Beside a robot's moving link stands a plastic cover, and the gap between them has to be narrowed wherever it exceeds about 10 mm, to 14 mm or less. The datum is the floor point under the link's shoulder axis, which lies 125 up. The cover's flat side wall stands 6 mm from the link's face at floor level and leans away from it by 2°. Its upper edge falls in a straight line from 130 forward and 343 up to 401 forward and 120 up, and is rounded with an 18 mm radius. Behind that line the edge, rounded alike, curves over a crest 405 up and falls to 263 up at the cover's rear end, 390 behind the datum. A drive opening of 226 mm radius about the shoulder axis cuts into the wall. The link sweeps past and must never be touched hard. Disinfectant reaches the gap. One goes on each of ten robots a year.

A strip that a moving link might brush should be soft, so this is EPDM, which also stands disinfectant. It is cut by laser from sheet, 5 mm thick in front and 8 mm behind, and glued to the wall.

The gap grows with height, to 6 + 322 x tan 2° = 17 mm at the front strip's top. Five millimetres of rubber leave 12 there, and about 5 at the lower end.

The strip is 20 wide and follows the sloping edge, 4 mm inside it. Its lower 6 mm sit on the flat wall. The rest stands free over the rounded edge, where the wall falls away and the gap would open further. The glued band is narrow, which is the price of that lip.

The upper end is cut upright at 150 forward, just clear of the drive opening. Behind it the bare gap is 15 to 20 mm, up to 6 over the limit, and 5 mm of rubber would still leave 15 at the crest. So a second strip, as wide and as far inside the edge but 8 mm thick, runs from this end over the crest to the cover's rear end. It leaves 12 at the crest and 6 to 7 at the rear end; in front, 8 mm would leave only 2 at the lower end. The two strips are glued end to end, and the model draws them as one body. The lower end is cut level at 120 up, where the bare gap is down to 10 mm. The longer edge measures about 317 mm on the front strip and 592 on the rear one.

The model, in CadQuery:

```python
"""Spine trim. x runs forward and y up the wall, from a point at floor level 350 behind the shoulder axis; z = 0 is the glued face, and z points to the link."""

import cadquery as cq

SKIRT = 25
SPINE = [(-620, -SKIRT), (345, 455), (842, 45), (848, -SKIRT)]
CREST_R = 270
TRIM_THICK, REAR_THICK = 5, 8  # the front strip, and the one over the crest


def inset(by):
    """The spine's side, drawn in by a distance, with its crest rounded."""
    return (
        cq.Workplane("XY")
        .polyline(SPINE)
        .close()
        .offset2D(-by)
        .extrude(REAR_THICK)
        .edges("|Z and >Y")
        .fillet(CREST_R - by)
    )


within = cq.Workplane("XY").box(300, 380, TRIM_THICK, centered=False).translate((500, 120, 0))
# from the front strip's upper end to the cover's rear end, where the gap is wider
behind = cq.Workplane("XY").box(540, 380, REAR_THICK, centered=False).translate((-40, 120, 0))

trim = inset(4).cut(inset(24)).intersect(within.union(behind))

result = trim
```
